Design the cushion for a chair's metal arm. The arm is a 24 mm tube, already welded at its rear end and bent down into the leg at its front, so nothing can be slid on from an end. Measured from the front leg's axis, the tube is straight from 80 to the post's face at 434.

A fabric cover goes round the cushion afterwards and closes to 40 mm inside diameter. It should pull up snugly. The cushion must not turn or creep under a forearm, and should pad at least 250 mm of arm. It gets damp and has to dry. Fitting is by hand, without glue. 100,000 a year.

Since neither end of the arm is open, the cushion is a tube with a slit along its length, opened and pushed on from the side. Polyethylene foam has closed cells, so it takes up little water. It can be extruded with the slit in it and just sawn to length, which keeps one section throughout.

The bore is 21.6 on a 24 mm arm, so the slit tube is sprung open by 1.2 all round and grips without glue. The wall is 9.5 as extruded, and the cover's 40 mm presses it to about 8 on the tube.

It is 280 long, which suits a forearm and leaves bare tube ahead of the post. The slit is 1 wide as extruded. It opens further on the arm, so it is turned underneath, away from the forearm.

CAD program (CadQuery, mm):

```python
"""Arm foam. The origin is on the arm tube's axis, at the middle of the cushion's length, not at the front leg.
Y runs along the arm; -X, where the slit is, points down on the chair."""

import cadquery as cq

TUBE_D = 24
TUBE_R = TUBE_D / 2
PAD_LENGTH = 280
FOAM_R = TUBE_R + 8
FOAM_SLIT = 1
FOAM_IN, FOAM_OUT = TUBE_R - 1.2, FOAM_R + 0.3  # as extruded; the cover squeezes it on to the arm

slit = (
    cq.Workplane("XZ")
    .center(-FOAM_R, 0)
    .rect(2 * FOAM_R, FOAM_SLIT)
    .extrude(PAD_LENGTH / 2, both=True)
)

foam = (
    cq.Workplane("XZ")
    .circle(FOAM_OUT)
    .circle(FOAM_IN)
    .extrude(PAD_LENGTH / 2, both=True)
    .cut(slit)
)

result = foam
```
